When a person walks ahead of a pallet truck, leading it by its tiller, the truck could press them against a wall. A large pad on the end of the tiller head then meets the body first, and works a switch that reverses the drive.

The part to design is that pad. Heights are from the top of the tiller head.
- It is carried by a Ø12 plunger with one flat 5 mm from its axis. The flat faces left, as one looks toward the head's front. The plunger's end is at height 26 at rest and moves down 3 mm.
- The head's top is about 65 mm deep and 94 mm wide, with its edges rounded to 9 mm. The plunger stands midway across it, 28 mm from its front and 37 mm from its rear. The pad should cover most of it, and must never touch it.
- It meets clothing and hands, so nothing may be sharp or trap a finger. It has to be seen at once.
- Quantity: 300 a year.

The pad is a hollow cap of about 72 × 86 mm with a crowned top, so that a body can meet it somewhat askew and still push it down. It is injection-moulded in red ABS, coloured through so that wear does not hide it. The wall is 2.4 mm, the sides have 2° of draft, and the outer edges above the rim are rounded to 7 mm. That rounding stops short of the lower rim, whose outer edge would be left square where hands can meet it, so this edge is rounded to 1 mm.

Its lower rim stands 4 to 5 mm off the head all round, which is too small a gap for a finger. After the plunger's 3 mm of travel at least 1 mm is left everywhere, so the switch always works before the pad could land. At the front and rear the pad overhangs the head's rounded edges. A flat rim would leave a gap of over 7 mm there, and nearly as much round the corners, which lets a fingertip in. So the rim follows the head's surface: it reaches 4 to 5 mm further down at the front and rear, and less round the corners and along the sides.

Inside, a boss takes the last 8 mm of the plunger. Its bore is Ø12.3 at the mouth, with a matching flat, which keeps the pad square to the head. The play all round, 0.15 mm at the mouth and 0.07 mm at the plunger's end, leaves room for glue, so no screw shows on the face that meets the person.

The part in build123d (millimetres):

```python
"""Reversing pad.

z = 0 is its lower rim beside the plunger, 4 mm above the head's top; the z axis is the plunger's, and +x points to the head's front.
"""

from math import radians, tan
from build123d import *

Z = Vector(0, 0, 1)
UP = (Align.CENTER, Align.CENTER, Align.MIN)
KNOB_T, KNOB_DRAFT = 2.4, 1


def outline(*corners):
    """A face through corners (u, v) or (u, v, radius)."""
    with BuildSketch() as face:
        points = [c[:2] for c in corners]
        turn = sum(a[0] * b[1] - a[1] * b[0] for a, b in zip(points, points[1:] + points[:1]))
        Polygon(*(points if turn > 0 else points[::-1]), align=None)
        for u, v, *radius in corners:
            if radius:
                fillet(face.vertices().sort_by_distance((u, v, 0))[0], radius[0])
    return face.sketch


def mirrored(*corners, axis=1):
    """The corners of one half followed by those of the other, with that coordinate turned round."""
    return [*corners, *[(*c[:axis], -c[axis], *c[axis + 1:]) for c in reversed(corners)]]


def d_shaft(d, flat):
    """A round with one flat."""
    with BuildSketch() as face:
        Circle(d / 2)
        with Locations((0, flat + d / 2)):
            Rectangle(d, d, mode=Mode.SUBTRACT)
    return face.sketch


SOCKET_L = 8
SOCKET_DRAFT = 0.6


def socket_boss(room, bore, floor):
    """The room in the pad, less a boss on the z axis that takes a shaft of this section as far as its floor."""
    r = bore.bounding_box().size.X / 2 + 2
    with BuildPart(mode=Mode.PRIVATE) as hollow:
        add(room)
        with Locations((0, 0, floor - SOCKET_L)):
            Cone(r, r + 2 * SOCKET_L * tan(radians(KNOB_DRAFT)), 2 * SOCKET_L, align=UP, mode=Mode.SUBTRACT)
        extrude(bore.moved(Pos(0, 0, floor - SOCKET_L)), amount=SOCKET_L, dir=Z, taper=SOCKET_DRAFT)
    return hollow.part


def pad_body(wall):
    """The reversing pad's outside, or with a wall the room in it; it runs on past the lower rim."""
    with BuildPart(mode=Mode.PRIVATE) as body:
        with BuildSketch(Plane.XY.offset(-10)):
            add(outline(*mirrored((wall - 40.5, 43.5 - wall), (32.5 - wall, 43.5 - wall))))
        extrude(amount=50, taper=2)
        with BuildSketch(Plane.XZ):
            with BuildLine():
                crown = ThreePointArc((-42, 11 - 1.3 * wall), (-10, 26 - wall), (34, 9 - 1.3 * wall))
                Polyline(crown @ 1, (34, -10), (-42, -10), crown @ 0)
            make_face()
        extrude(amount=50, both=True, mode=Mode.INTERSECT)
        fillet([e for e in body.edges() if e.center().Z > -9], 7 - wall)
    return body.part


PAD_SOCKET = 22


def pad_room():
    return socket_boss(pad_body(KNOB_T), d_shaft(12.3, 5.15), PAD_SOCKET)


# The lower rim as (x, z, radius), 4 to 5 mm off the head's surface, and the radius of its outer edge.
# Its flats and arcs run smoothly into each other, so that the edge can be rounded in one go.
RIM = [(-45, -7.5), (-30, -1.3, 10), (0, 0, 100), (22, -1, 10), (36, -5.8)]
RIM_R = 1


with BuildPart() as part:
    add(pad_body(0))
    with BuildSketch(Plane.XZ.offset(-50)):
        add(outline(*RIM, (36, -12), (-45, -12)))
    extrude(amount=100, mode=Mode.SUBTRACT)
    fillet(part.edges().sort_by(Axis.X)[-1], RIM_R)  # from the front edge it runs on round the whole rim
    add(pad_room(), mode=Mode.SUBTRACT)

result = part.part
```
